In a robot's elbow, an upright hypoid pinion runs in two taper roller bearings, 20 × 42 × 15 mm with cups 12 mm wide, and this piece holds them in the aluminium casing. Take the casing's downward-facing seat as datum. Above it is a bore of 50 mm H7, 35 mm deep; below it there is room for a flange 84 mm across, and a gear 80 mm across begins 14 mm down. The lower cone's back lies level with the datum, where a gear hub bears on it, and the upper cone's back lies 34 mm above. The pinion pushes along its axis with an estimated 5.5 kN, either way, and the preload must survive a warm gearbox. The bearings should come out with the pinion as one unit. Number a year: 3,000.

If the cups sat straight in the aluminium, the casing's growth would change their preload as the gearbox warms. A steel sleeve grows with the bearings, so I turn one from C45 hollow bar.

Both cups stand against one inner shoulder. The cone backs are 34 mm apart and the bearings take 30 of that, so the shoulder is 4 mm wide. It is bored to 36 mm, and a 0.5 mm chamfer on each edge leaves each cup a flat 2.5 mm wide to stand on. The cup's own rounded corner takes about 0.6 mm of that, so at 5.5 kN the face bears some 5,500 / 232 = 24 MPa, which is little for C45.

The outside is 49.98 mm, a close slide in the casing's bore, and leaves a wall of 4 mm. The sleeve is 32 mm long above the datum, so it covers both cups and stays clear of the bore's end.

A flange of 74 × 6 mm with four M5 screws on a 62 mm circle carries the thrust into the casing. With the gear off and those screws out, pinion, bearings and sleeve come down together.

The part in CadQuery (millimetres):

```python
"""J4 retainer."""

import cadquery as cq

LEAD_IN = 0.5
CLOSE = 0.02  # off a spigot that centres a reducer, a bearing or the tool
CLEAR = {4: 4.5, 5: 5.5, 6: 6.6, 8: 9, 10: 11, 12: 13.5, 16: 18}
TAPER_OUTSIDE, TAPER_WIDTH = 42, 15
GEARBOX_ROOF = 122
J4_RETAINER, J4_RETAINER_FLANGE = 50, 6
SCREW_PCD, SCREW_COUNT, SCREW_START = 62, 4, 45
TAPER_TOP = GEARBOX_ROOF + 2 * TAPER_WIDTH + 4  # the shoulder between the cups is 4 wide

back, span = -J4_RETAINER_FLANGE, TAPER_TOP - GEARBOX_ROOF
end = span - 2

# flange and spigot, their outside corners chamfered
retainer = (
    cq.Workplane("XY", origin=(0, 0, back))
    .circle(74 / 2)
    .extrude(J4_RETAINER_FLANGE)
    .edges("%CIRCLE")
    .chamfer(LEAD_IN)
    .faces(">Z")
    .workplane()
    .circle((J4_RETAINER - CLOSE) / 2)
    .extrude(end)
    .faces(">Z")
    .edges()
    .chamfer(LEAD_IN)
)

# the seats of the two cups, either side of the shoulder
retainer = (
    retainer.faces(">Z")
    .workplane()
    .cboreHole(36, TAPER_OUTSIDE, end - (span - TAPER_WIDTH))
    .faces("<Z")
    .workplane()
    .hole(TAPER_OUTSIDE, TAPER_WIDTH - back)
)

# the mouths of the bore, then the shoulder
retainer = (
    retainer.faces("<Z or >Z")
    .edges(cq.selectors.RadiusNthSelector(0))
    .chamfer(LEAD_IN)
    .edges(cq.selectors.RadiusNthSelector(0))
    .chamfer(LEAD_IN)
)

# screw holes through the flange
result = (
    retainer.faces("<Z")
    .workplane()
    .polarArray(SCREW_PCD / 2, SCREW_START, 360, SCREW_COUNT)
    .hole(CLEAR[5])
)
```
